Driven at up to 9,000 rpm by a 3.2 mm wide MXL belt, this 14-tooth pulley passes 14 mN m into the spring lock of a prosthetic hand, and must press the spring's two inward tangs together, whichever way it turns, to free the lock. Distances run outward from the inner end of the lock's fixed drum, whose 12 mm bore ends at 4.5 mm and begins behind a lip 0.6 thick and 10.8 in bore: the coil lies at 0.6 to 4, its tangs stand at 45° each side of a driven lug and reach in to radius 3.4, and the lug fills 30° each side out to radius 5.1, up to 4.5 mm, on a hub of 4.4 mm. A 3.46 mm sleeve carries the pulley, the frame's face is at 5.3 mm round a 13 mm opening, the belt runs at 6.3 to 9.5, and a 10 mm washer stands at 9.75; 1,500 a year.

Brass turns and mills cleanly at this size and runs well on the steel sleeve, on which it only shifts when the drive reverses.

- **Collar.** The inner end is a tube, 10.2 mm outside and 6.5 inside, with a 120° window. The lug and both tangs lie in the window, and its edges, at 60°, push the tangs together. The tube's inner radius of 3.25 mm is less than the tangs' 3.4, so it catches them over their full length.
- **Shoulder.** At 4.15 mm the diameter steps up to 11.7. That gives the coil 0.15 mm of float and almost closes the drum, which keeps its grease in.
- **Flange.** 13.6 mm wide and 0.6 thick, it guides the belt on one side and runs 0.2 mm off the frame. The washer guides the other, so the teeth are open at that end and can be milled from there.
- **Teeth.** They are 3.6 mm long for the 3.2 mm belt.

The part in CadQuery (millimetres):

```python
"""Lock pulley."""

import math
import cadquery as cq


def polar(radius, angle, about=(0, 0)):
    return about[0] + radius * math.cos(math.radians(angle)), about[1] + radius * math.sin(math.radians(angle))


BELT_PITCH = 2.032
BELT_W = 3.2
BELT_Y = 15.5
LOCK_PULLEY_TEETH = 14
GROOVE_FLANK, GROOVE_R, GROOVE_DEPTH = 20, 0.55, 0.8  # the flanks of the MXL tooth gap of ISO 5294; its floor is the cutter's round, and lies deeper
LOCK_FLANGE = (13.6, 0.6)
LOCK_Y, DRUM_BORE, DRUM_W = 9.2, 12, 4.5
DRUM_LIP, COIL_SHOULDER_D, COIL_FLOAT = (10.8, 0.6), 11.7, 0.15  # the coil lies between the drum's lip and the pulley's shoulder
WIRE_D = 0.3
COIL_PITCH = 0.32
COIL_TURNS = 10
TANG_BEND = 1
TANG_ANGLE = 45
WINDOW_ANGLE = 60
DOG_R = 5.1
COLLAR_BORE = 6.5


def wedge(radius, angle):
    return (
        cq.Workplane("XY")
        .lineTo(*polar(radius, -angle))
        .threePointArc((radius, 0), polar(radius, angle))
        .close()
    )


COIL_R = (DRUM_BORE - WIRE_D) / 2
TANG_LEAN = math.degrees(math.asin(TANG_BEND / (COIL_R - TANG_BEND)))
COIL_ANGLE = 360 * COIL_TURNS - 2 * (TANG_ANGLE + TANG_LEAN)
COIL_RISE = COIL_PITCH * COIL_ANGLE / 360
LOCK_L = DRUM_W
FOLLOWER_SLEEVE_D = 3.5
PULLEY_TEETH_Z = BELT_Y - 0.2 - LOCK_Y, BELT_Y + BELT_W + 0.2 - LOCK_Y


def pulley_d(teeth):
    return teeth * BELT_PITCH / math.pi - 0.51  # MXL: the pitch line lies 0.25 outside the pulley


def cut_grooves(body, teeth, start, end):
    """The tooth gaps of an MXL pulley."""
    reach, flare = pulley_d(teeth) / 2 - GROOVE_DEPTH + GROOVE_R, math.sin(math.radians(GROOVE_FLANK))
    side = 90 + GROOVE_FLANK
    gap = (
        cq.Workplane("XY", origin=(0, 0, start))
        .moveTo(*polar(GROOVE_R + flare, side, (reach + 1, 0)))
        .lineTo(*polar(GROOVE_R, side, (reach, 0)))
        .threePointArc((reach - GROOVE_R, 0), polar(GROOVE_R, -side, (reach, 0)))
        .lineTo(*polar(GROOVE_R + flare, -side, (reach + 1, 0)))
        .close()
        .extrude(end - start)
    )
    for k in range(teeth):
        body = body.cut(gap.rotate((0, 0, 0), (0, 0, 1), 360 * k / teeth))
    return body


COIL_SHOULDER_Z = DRUM_LIP[1] + COIL_RISE + WIRE_D + COIL_FLOAT
LOCK_PULLEY_OUTSIDE = [
    (DOG_R - 0.3, 0.1),
    (DOG_R, 0.1 + 0.3),
    (DOG_R, COIL_SHOULDER_Z),
    (COIL_SHOULDER_D / 2, COIL_SHOULDER_Z),
    (COIL_SHOULDER_D / 2, PULLEY_TEETH_Z[0] - LOCK_FLANGE[1]),
    (LOCK_FLANGE[0] / 2, PULLEY_TEETH_Z[0] - LOCK_FLANGE[1]),
    (LOCK_FLANGE[0] / 2, PULLEY_TEETH_Z[0]),
    (pulley_d(LOCK_PULLEY_TEETH) / 2, PULLEY_TEETH_Z[0]),
    (pulley_d(LOCK_PULLEY_TEETH) / 2, PULLEY_TEETH_Z[1]),
]
LOCK_PULLEY_INSIDE = [
    (COLLAR_BORE / 2, 0.1),
    (COLLAR_BORE / 2, LOCK_L + 0.05),
    (FOLLOWER_SLEEVE_D / 2 + 0.3, LOCK_L + 0.05),
    (FOLLOWER_SLEEVE_D / 2, LOCK_L + 0.05 + 0.3),
    (FOLLOWER_SLEEVE_D / 2, PULLEY_TEETH_Z[1]),
]

pulley = (
    cq.Workplane("XZ")
    .polyline(LOCK_PULLEY_OUTSIDE + LOCK_PULLEY_INSIDE[::-1])
    .close()
    .revolve(360, (0, 0, 0), (0, 1, 0))
    .cut(wedge(DOG_R + 1, WINDOW_ANGLE).extrude(LOCK_L + 0.05))
)
pulley = cut_grooves(pulley, LOCK_PULLEY_TEETH, *PULLEY_TEETH_Z)

result = pulley
```
